- Closes the top of a small optical transceiver's metal shell and takes heat from its main chip.
- Datum, mm: x back from the cage's stop, z up from the shell's underside, y from centre.
- Outside, set by the cage: 13.55 wide, top z 8.55, rear x 47.5.
- Shell: seam z 7.5; opening 12.1 wide to x 41.3; bulkhead and optics retainer top out at z 7.8, x 6–10.9.
- Two horns at the shell's front corners end at x 7.7; the notches under them are z 6.3–7.25, from x 6.9, and are open on top from the horns back to x 9.4.
- One M1.6 countersunk screw, 3 mm head, x 43.5.
- Board: top z 3.25, 11.7 wide, x 17.5–37; it must not lift.
- Optics: two round cans, up to 5.6 across, x 12.5–16, axes at y ±3.125, z 4.9; their flex leads, 4.8 wide, loop up to z 6.85 and back to x 17.4, then down to the board.
- Chip: 4 square, x 28, top z 4.15; soft pad 1.5 thick, to be squeezed 0.35.
- Label: 30.6 x 11.2 x 0.08, corners R2, x 24.6.
- The side seams must not leak at 10 GHz. 500,000 a year.

One screw at the rear means that the front must hook. A toe at each corner reaches 0.7 mm under its horn, with 0.05 of clearance so that closing doesn't bend it. The underside is relieved over the bulkhead, so the cover can go in tilted.

I cast it in zinc and plate it with nickel, in a plain two-part die without undercuts. The roof is 0.75 thick, and 0.65 under the label's recess. Lips inside the seam stiffen it. Six ribs a side, 0.03 tight against the walls, make contact every 4.6 mm, under a sixth of a wave at 10 GHz.

The lips and posts stand 0.1 inside the line of the shell's walls. Between them and the cover's sides, x 12–37.1, the metal comes down to the seam, z 7.5, where the shell has nothing in its way. Left open, this would be a groove 0.1 wide and 0.3 deep, and the blade of die steel that forms it would soon break.

A boss hangs down to z 4.8 with a pocket 0.5 deep, which puts the pad's upper face at z 5.3 and gives the 0.35 squeeze. Four posts stop 0.1 above the board. The rear two carry conical pips that bite 0.03 and clamp it.

CAD program (FreeCAD, mm):

```python
"""Cover."""

import math

import FreeCAD as App
import Part
from FreeCAD import Vector

WIDTH, HEIGHT, LENGTH = 13.55, 8.55, 47.5
TUNNEL_X = 37.1
SEAM, EDGE = 7.5, 0.35
LEAD_L = 2
LEAD = 0.2
ROOT_R = 0.4
GAP = 0.05
PLAY = 0.1
TUB_W = 12.1
WALL = 0.8
CEILING = 7.8
BRIDGE_X = 41.3
HORN_X, TOE_X, LUG_X, TOE_Z, TOE_H = 7.7, 7, 8.5, 6.4, 0.8
CRUSH = 0.03
CHEEK_Y = 5.4
LIP_T, SEAM_LIPS = 0.7, ((12, 0.8), (18, 2))  # where each lip of the cover begins, and its depth
CONTACT_X, CONTACT_PITCH, CONTACTS, CONTACT_R = 12.7, 4.6, 6, 0.3  # a sixth of a wave apart at 10 GHz
SCREW_X = 43.5
SCREW_D = 1.6
HEAD_D = 3
HEAD_H = 1
HEAD_RIM, SCREW_HOLE = HEAD_H - (HEAD_D - SCREW_D) / 2, 1.8
LABEL_X = 24.6
LABEL_L = 30.6
LABEL_W = 11.2
LABEL_R = 2
RECESS = 0.1
NECK_X = 6.05
BULKHEAD_X = 7.6
CARD_Z = 2.25
BOARD_T = 1
BOARD_TOP = CARD_Z + BOARD_T
STAY_X = 22
CHIP_X, CHIP, CHIP_H, PAD_T, PAD_R, SQUEEZE = 28, 4, 0.9, 1.5, 0.5, 0.35
PAD_SEAT = 0.5
TRACK_ROOM = 0.25
CHIP_PAD = (CHIP_X, 0, BOARD_TOP + CHIP_H - SQUEEZE)

ORIGIN = Vector(0, 0, 0)
DOWN = Vector(0, 0, -1)


def both_sides(shape):
    """The shape and its mirror image across the XZ plane."""
    return [shape, shape.mirror(ORIGIN, Vector(0, 1, 0))]


def prism(points, direction):
    """A closed polygon, extruded."""
    return Part.Face(Part.makePolygon(points)).extrude(direction)


def wedge(length, width, depth, inset_x, inset_y):
    """A block below the origin, its foot inset on each side."""
    x, y = length / 2, width / 2
    block = Part.makeWedge(
        -x, 0, -y, -y + inset_y, -x + inset_x,
        x, depth, y, y - inset_y, x - inset_x,
    )
    return block.rotated(ORIGIN, Vector(1, 0, 0), -90)


def drafted(length, width, depth, position, taper=1.5):
    """A rectangular block that hangs from position and narrows downwards."""
    inset = depth * math.tan(math.radians(taper))
    return wedge(length, width, depth, inset, inset).translated(position)


def drafted_pad(size, radius, depth, position, taper):
    """A square block with rounded corners that hangs from position."""
    inset = depth * math.tan(math.radians(taper))
    middle = size / 2 - radius
    arm = wedge(size, 2 * middle, depth, inset, 0)
    corner = Part.makeCone(
        radius - inset, radius, depth, Vector(middle, middle, -depth), Vector(0, 0, 1), 90
    )
    parts = [arm.rotated(ORIGIN, Vector(0, 0, 1), 90)]
    parts += [corner.rotated(ORIGIN, Vector(0, 0, 1), 90 * k) for k in range(4)]
    return arm.multiFuse(parts).removeSplitter().translated(position)


def rear_lead_in():
    """Two wedges that narrow the rear of body and cover."""
    return both_sides(prism(
        [
            Vector(LENGTH - LEAD_L, WIDTH / 2, 0),
            Vector(LENGTH, WIDTH / 2 - LEAD, 0),
            Vector(LENGTH, WIDTH / 2, 0),
            Vector(LENGTH - LEAD_L, WIDTH / 2, 0),
        ],
        Vector(0, 0, HEIGHT),
    ))


inner = TUB_W - 2 * PLAY
cover = Part.makeBox(
    LENGTH - NECK_X - PLAY, WIDTH, HEIGHT - SEAM, Vector(NECK_X + PLAY, -WIDTH / 2, SEAM)
)
rim = [
    e for e in cover.Edges
    if e.CenterOfMass.z > HEIGHT - 0.01 and e.CenterOfMass.x > NECK_X + PLAY + 0.01
]
cover = cover.makeChamfer(EDGE, rim)
cover = cover.cut(
    Part.makeBox(BRIDGE_X - NECK_X, TUB_W, CEILING - SEAM, Vector(NECK_X, -TUB_W / 2, SEAM))
)
cover = cover.cut(rear_lead_in())

# lets the cover tilt on the bulkhead
cover = cover.cut(prism(
    [
        Vector(NECK_X, -TUB_W / 2, CEILING),
        Vector(BULKHEAD_X - 0.3, -TUB_W / 2, CEILING),
        Vector(NECK_X, -TUB_W / 2, CEILING + PLAY),
        Vector(NECK_X, -TUB_W / 2, CEILING),
    ],
    Vector(0, TUB_W, 0),
))

# Corners that clear the horns, and a toe under each
cover = cover.cut(both_sides(Part.makeBox(
    HORN_X + PLAY - NECK_X, WIDTH, HEIGHT - SEAM, Vector(NECK_X, inner / 2, SEAM)
)))
toe_t = (WIDTH - TUB_W) / 2
toe = prism(
    [
        Vector(x, TUB_W / 2, z)
        for x, z in (
            (TOE_X, TOE_Z),
            (LUG_X, TOE_Z),
            (LUG_X, CEILING),
            (HORN_X + PLAY, CEILING),
            (HORN_X + PLAY, TOE_Z + TOE_H),
            (TOE_X, TOE_Z + TOE_H),
            (TOE_X, TOE_Z),
        )
    ],
    Vector(0, toe_t, 0),
)
toe_corners = [
    e for e in toe.Edges
    if abs(e.CenterOfMass.y - (TUB_W + toe_t) / 2) < 0.01 and e.CenterOfMass.z < CEILING - 0.01
]
toe = toe.makeFillet(0.3, toe_corners)
cover = cover.multiFuse(both_sides(toe)).removeSplitter()

# Lips inside the seam stiffen the cover; their ribs wedge between the walls and close the shield
for start, depth in SEAM_LIPS:
    end = TUNNEL_X - WALL
    cover = cover.multiFuse([
        drafted(
            end - start,
            LIP_T,
            depth,
            Vector((start + end) / 2, side * (inner - LIP_T) / 2, CEILING),
        )
        for side in (1, -1)
    ]).removeSplitter()
# Metal from the lips and posts out to the sides, down to the seam; a groove there would need a blade of die steel 0.1 thick
cover = cover.multiFuse([
    drafted(
        TUNNEL_X - SEAM_LIPS[0][0],
        LIP_T,
        CEILING - SEAM,
        Vector((SEAM_LIPS[0][0] + TUNNEL_X) / 2, side * TUB_W / 2, CEILING),
    )
    for side in (1, -1)
]).removeSplitter()
ribs = [
    Part.makeCone(
        CONTACT_R,
        CONTACT_R - 0.45 * math.tan(math.radians(8)),
        0.45,
        Vector(CONTACT_X + k * CONTACT_PITCH, side * (TUB_W / 2 + CRUSH - CONTACT_R), SEAM),
        DOWN,
    )
    for k in range(CONTACTS)
    for side in (1, -1)
]
cover = cover.multiFuse(ribs).removeSplitter()

# Four posts over the board, the rear two with pips that clamp it; a shield rib; a seat for the pad
cover = cover.multiFuse([
    drafted(2, 0.9, CEILING - BOARD_TOP - PLAY, Vector(x, side * (inner - 0.9) / 2, CEILING))
    for side in (1, -1)
    for x in (STAY_X, TUNNEL_X - 1)
]).removeSplitter()
cover = cover.multiFuse([
    Part.makeCone(
        0.25,
        0.25 - PLAY - CRUSH,
        PLAY + CRUSH,
        Vector(TUNNEL_X - 1, side * (inner - 0.9) / 2, BOARD_TOP + PLAY),
        DOWN,
    )
    for side in (1, -1)
]).removeSplitter()
cover = cover.fuse(drafted(
    1, inner - 1, CEILING - BOARD_TOP - TRACK_ROOM, Vector(TUNNEL_X - 0.5, 0, CEILING)
)).removeSplitter()
cover = cover.fuse(drafted_pad(
    CHIP + 1.6,
    1.2,
    CEILING - (CHIP_PAD[2] + PAD_T - PAD_SEAT),
    Vector(CHIP_X, 0, CEILING),
    2,
)).removeSplitter()
roots = [
    e for e in cover.Edges
    if SEAM_LIPS[0][0] + 1 < e.CenterOfMass.x < TUNNEL_X - GAP
    and abs(e.CenterOfMass.y) < CHEEK_Y
    and abs(e.CenterOfMass.z - CEILING) < 0.01
]
cover = cover.makeFillet(ROOT_R, roots)
cover = cover.cut(drafted_pad(
    CHIP + PLAY, PAD_R, PAD_SEAT, Vector(CHIP_X, 0, CHIP_PAD[2] + PAD_T), -2
))

# Label recess and screw seat
label = Part.makeBox(
    LABEL_L + 0.2,
    LABEL_W + 0.2,
    RECESS,
    Vector(LABEL_X - LABEL_L / 2 - 0.1, -LABEL_W / 2 - 0.1, HEIGHT - RECESS),
)
label_corners = [e for e in label.Edges if abs(e.CenterOfMass.z - HEIGHT + RECESS / 2) < 0.01]
cover = cover.cut(label.makeFillet(LABEL_R + 0.1, label_corners))
screw_seat = Vector(SCREW_X, 0, HEIGHT - HEAD_RIM + PLAY)
head_r = HEAD_D / 2 + PLAY
cover = cover.cut(Part.makeCylinder(SCREW_HOLE / 2, HEIGHT, screw_seat, DOWN))
cover = cover.cut(Part.makeCone(head_r, 0, head_r, screw_seat, DOWN))
cover = cover.cut(Part.makeCylinder(head_r, HEAD_RIM, screw_seat))

result = cover.removeSplitter()
Part.show(result)
```
